- Gives a satellite receiver a flat place on the curved back of a small aircraft.
- Datum: the receiver's axis, square to the skin on the aircraft's middle line.
- Receiver: flat base 44 mm across, body 48, 36 g, stuck down with tape. Its lead leaves through the middle of the base.
- Skin: falls about 1.7 mm at 20 mm to either side, and is nearly straight fore and aft. It has a 10 mm hole on the axis, and a glued seam along the middle line.
- The receiver may lean up to 10° with the back, which slopes about 8° there.
- Load: 4 N in a hard landing, and the airstream.
- Outdoors in full sun. 200 a year.

Tape needs a flat face, and the skin falls away 1.7 mm at the sides, so the receiver would rock on its middle. I put a pad between them: flat on top, the skin's own curve underneath. Two hundred a year with one curved face suits printing, and ASA stands the sun.

The pad is 40 mm across, so it stays hidden under the 44 mm base. On the axis it is about 1.4 mm thick, and at the sides about 3 mm. That keeps the receiver low in the airstream. I leave the top parallel to the skin, since the 8° slope is allowed; levelling it would add a wedge nearly 6 mm high at one edge.

A 10 mm bore continues the hole in the skin for the lead. The underside leaves a thin, even gap for glue, and the pad covers the seam there.

The part in CadQuery (millimetres):

```python
"""Satellite aerial seat, drawn in its place on the aircraft: x to port, y aft from the nose, z up.

The receiver's axis meets the skin at (0, 752, 92.6) and leans about 8 degrees aft."""

import math
import cadquery as cq

BOND = 0.15
HULL = [(0, 7, -6, 7, 0.5, 2, 2), (5, 17, -10, 19, 3, 2.1, 2.2), (15, 29, -14, 32, 5, 2.2, 2.4), (35, 44, -21, 49, 9, 2.3, 2.6),
        (65, 59, -29, 67, 14, 2.5, 2.9), (105, 72, -36, 84, 20, 2.7, 3.2), (155, 82, -42, 99, 26, 2.9, 3.4),
        (220, 89, -45, 112, 32, 3.2, 3.5), (300, 92, -46, 121, 38, 3.7, 3.5), (390, 92, -45, 125, 44, 4.2, 3.5),
        (470, 91, -43, 124, 48, 4.2, 3.4), (545, 88, -40, 119, 50, 3.9, 3.3), (620, 82, -35, 111, 50, 3.4, 3.1),
        (700, 69, -23, 100, 50, 2.8, 2.7), (770, 53, -4, 90, 51, 2.4, 2.3), (815, 38, 13, 83, 51, 2.1, 2.1),
        (835, 27.1, 23.9, 78.1, 51, 2, 2), (842, 27, 24, 78, 51, 2, 2)]
HULL_DRAFT = 1.5
HATCH_SILL = 44
SATELLITE_Y = 752


def along(table, u):
    """A table's row at u, on curves that pass through its rows and never overshoot them."""
    k = min(max(sum(row[0] <= u for row in table) - 1, 0), len(table) - 2)
    h = table[k + 1][0] - table[k][0]
    t = (u - table[k][0]) / h

    def slope(i, c):
        (p, a), (q, b) = [((table[j + 1][c] - table[j][c]) / (table[j + 1][0] - table[j][0]), table[j + 1][0] - table[j][0])
                          for j in (max(i - 1, 0), min(i, len(table) - 2))]
        return 3 * (a + b) / ((a + 2 * b) / p + (2 * a + b) / q) if p * q > 0 else 0

    return [(1 + 2 * t) * (1 - t) ** 2 * table[k][c] + t * (1 - t) ** 2 * h * slope(k, c) + t * t * (3 - 2 * t) * table[k + 1][c]
            + t * t * (t - 1) * h * slope(k + 1, c) for c in range(1, len(table[0]))]


def pod_surface(table, y, angle):
    """A point of the fuselage at y, by its angle from +x toward +z."""
    half, low, high, mid, above, below = along(table, y)
    c, s = math.cos(math.radians(angle)), math.sin(math.radians(angle))
    n = above if s > 0 else below
    r = (abs(c) ** n + abs(s) ** n) ** (-1 / n)
    lean = abs(half * r * c) * math.tan(math.radians(HULL_DRAFT))
    return cq.Vector(half * r * c, y, mid + r * s * ((high - mid if s > 0 else mid - low) - lean))


def pod_normal(table, y, angle):
    ahead, behind, before, after = (pod_surface(table, y + a, angle + b) for a, b in ((-0.2, 0), (0.2, 0), (0, -0.2), (0, 0.2)))
    return (behind - ahead).cross(after - before).normalized()


def pod_point(table, y, angle, inset):
    """The same point of the surface that lies inset under the skin."""
    normal = pod_normal(table, y, angle)
    return pod_surface(table, y, angle) - cq.Vector(normal.x, 0, normal.z) * (inset / (1 - normal.y ** 2))


def on_skin(table, y, angle):
    """A place on the skin, with z pointing out of it."""
    return cq.Plane(origin=pod_surface(table, y, angle), xDir=(1, 0, 0), normal=pod_normal(table, y, angle))


def faired(rows, tolerance=0.05):
    """A solid under a smooth surface through rows of points; each row is flat, and all rows start and end on one plane."""
    skin = cq.Face.makeSplineApprox(rows, tol=tolerance, minDeg=3, maxDeg=3)
    edges = sorted(skin.Edges(), key=lambda e: e.Center().y)
    ends, rims = [edges[0], edges[-1]], edges[1:-1]
    chords = [cq.Edge.makeLine(end.startPoint(), end.endPoint()) for end in ends]
    flats = [cq.Face.makeFromWires(cq.Wire.assembleEdges(loop)) for loop in (rims + chords, *map(list, zip(ends, chords)))]
    return cq.Solid.makeSolid(cq.Shell.makeShell([skin, *flats]))


def hull_back(start, end, inset):
    """The fuselage's back between two stations, as a solid that stands on a level floor."""
    rows, floor = [], HATCH_SILL - 8 - inset
    for y in (start + (end - start) * k / 30 for k in range(31)):
        first = angle_at(HULL, y, floor, inset)
        rows.append([pod_point(HULL, y, first + (90 - first) * a / 20, inset) for a in range(41)])
        rows[-1][0].z = rows[-1][-1].z = floor
    return faired(rows)


def angle_at(table, y, z, inset):
    low, high = -90, 90
    for _ in range(24):
        angle = (low + high) / 2
        low, high = (angle, high) if pod_point(table, y, angle, inset).z < z else (low, angle)
    return angle


SATELLITE = on_skin(HULL, SATELLITE_Y, 90)

pad = (
    cq.Workplane(SATELLITE)
    .workplane(offset=-8)
    .circle(40 / 2)
    .circle(10 / 2)
    .extrude(8 + 1.5)
    .cut(cq.Workplane(obj=hull_back(SATELLITE_Y - 30, SATELLITE_Y + 30, -BOND / 2)))
)

result = pad
```
